Two axes cross in a toy robot's shoulder: the arm turns about a sideways axis and lifts about a second one, square to it. One small part has to provide both. The datum is the crossing point.

Toward the torso is a fixed stub with a 4.2 mm bore, 8 mm long from mouth to inner edge. The mouth is 3.9 mm from the datum and has a recess, 5.6 mm wide and 1.3 mm deep, for a 4 × 1 mm O-ring.

On the lift axis the arm has two clips, centred 5.3 mm each side of the datum. They are 2.9 mm wide and take a 3 mm bar. A 3 × 1.2 mm O-ring is to be squeezed to 0.9 mm against the inner face of each.

The arm and a pen load either axis with about 6 N·mm, and the rings must hold that dry. Children fit the part by hand. 200,000 a year.

A T gives the two axes directly: a split shank for the stub and a cross bar for the clips.

The shank is 4 mm thick and snaps through the bore. Its barbs measure 4.9 mm, so each prong bends 0.35 mm. The 1.2 mm slot runs well up the shank, which leaves about 6.3 mm of free prong. Each prong is a segment of the round shank, with its outermost fibre 0.82 mm from the neutral axis, so the strain is 3 × 0.82 × 0.35 / 6.3² = 2.2%. Acetal takes that and springs back, which decides the material. Flange and barbs stand 8.2 mm apart, 0.2 mm more than the stub.

The 3 mm bar is 16 mm long, so it fills both clips. Between them a 4.8 mm hub, 5.9 mm long, leaves exactly 0.9 mm beside each clip for the rings. Friction thus comes from rubber at a fixed squeeze, not from tight plastic that would creep.

Shank and bar lie in one plane, and the mould parts there. The slot runs in the direction of draw, so no slide is needed.

The part in OpenSCAD (millimetres):

```openscad
// Shoulder tee. The origin is the middle of its bar; the split shank points to -x.

$fn = 96;
eps = 0.01;

BAR = 3.0;
SHOULDER_X = 37.3;
STUB_END = 33.4;
STUB_ROOT = 25.4;
CLIP_Y = 5.3;
// thickness of the shank, and width across its barbs before 0.1 is added below
ARM_PEG = 4;
ARM_BARB = 4.8;
BAR_SQUEEZED = 0.9;

CLIP_W = 2.9;
TEE_HUB = CLIP_Y - CLIP_W / 2 - BAR_SQUEEZED;  // a friction ring lies between each end of the hub and a clip

seat = STUB_END - SHOULDER_X + 0.1;
catch = STUB_ROOT - SHOULDER_X - 0.1;
r = ARM_PEG / 2;
barb = ARM_BARB / 2 + 0.05;

// A solid of revolution about the x axis from [radius, x] corners.
module turned(points) {
    rotate([90, 0, 90]) rotate_extrude() polygon(points);
}

// A round bar along y, centred on the origin.
module bar(d, length) {
    rotate([90, 0, 0]) cylinder(d = d, h = length, center = true);
}

module slot(length, width) {
    hull()
        for (side = [-1, 1])
            translate([side * (length - width) / 2, 0]) circle(d = width);
}

difference() {
    union() {
        // shank and its shoulder
        turned([[0, catch], [r, catch], [r, seat], [3.4, seat],
                [3.4, seat + 0.8], [2.3, seat + 0.8], [2.3, 0], [0, 0]]);

        // barbs, flat above and below
        intersection() {
            turned([[0, catch - 2], [r - 0.4, catch - 2], [barb, catch - 0.3], [barb, catch],
                    [r - 0.4, catch], [r - 0.4, catch + eps], [0, catch + eps]]);
            translate([-20, -3, -1.4]) cube([20, 6, 2.8]);
        }

        // hub and bar
        bar(4.8, 2 * TEE_HUB);
        bar(BAR, 2 * CLIP_Y + 5.4);
    }

    // split in the shank
    translate([catch, 0, 0])
        linear_extrude(height = 6, center = true) slot(12, 1.2);
}
```
